The drive unit of a stair climber is a box with two 5 mm side plates. Three of these parts join the plates and also carry sheet covers, a guard and a circuit board.

- The plates' inner faces are 110 mm apart. Each has one hole per part for an M6 countersunk screw, which enters 11 mm.
- Covers, guard or board spacers are screwed on with M4, 35 mm to either side of the middle. They may come from the front, the back, or both at once.
- Load: when one track carries the truck alone, each part takes a bending moment of 20 N m in the front-to-back plane.
- The plates must stay square to the parts.
- Light weight matters. Some rain gets in.
- Yearly need: 900.

Square bar gives flat faces for covers and board with no machining, and a saw cut makes each end. I choose 16 mm 6061-T6, cut to 110 mm.

The weakest section is at an M4 hole, where 12 mm of width is left: 12 × 16²/6 = 512 mm³. At 20 N m that is 39 MPa. At the ends the bar presses on the plate 8 mm from the screw's axis, so the same moment pulls the M6 with 2.5 kN, which it bears easily.

Each end is tapped M6, 13 mm deep, on the bar's centre. The M4 threads at ±35 mm go right through, so a cover behind and a spacer in front share one hole and the bar fits either way round. All holes are drilled and tapped in a jig, and tumbling takes off the burrs.

The model, in CadQuery:

```python
"""Tie bar."""

import cadquery as cq

SIDES = (-1, 1)
COARSE = {3: 0.5, 4: 0.7, 5: 0.8, 6: 1, 8: 1.25, 10: 1.5}  # ISO 261 pitches
PLATE_Y = 55
TIE = 16
TIE_HOLE_Y = 35


def tapped(y, size, depth):
    """A tapped hole, drilled three pitches deeper than its thread."""
    step = COARSE[size]
    r = round(size - step + 0.01, 1) / 2
    deep = depth + 3 * step
    return (
        cq.Workplane("XY")
        .polyline([
            (0, y),
            (size / 2, y),
            (size / 2, y - depth),
            (r, y - depth),
            (r, y - deep),
            (0, y - deep - 0.6 * r),
        ])
        .close()
        .revolve(360, (0, 0), (0, 1))
    )


end_hole = tapped(PLATE_Y, 6, 13)

result = (
    cq.Workplane("XY")
    .box(TIE, 2 * PLATE_Y, TIE)
    .faces(">X")
    .workplane(origin=(0, 0, 0))
    .pushPoints([(k * TIE_HOLE_Y, 0) for k in SIDES])
    .hole(4)
    .cut(end_hole)
    .cut(end_hole.mirror("XZ"))
)
```
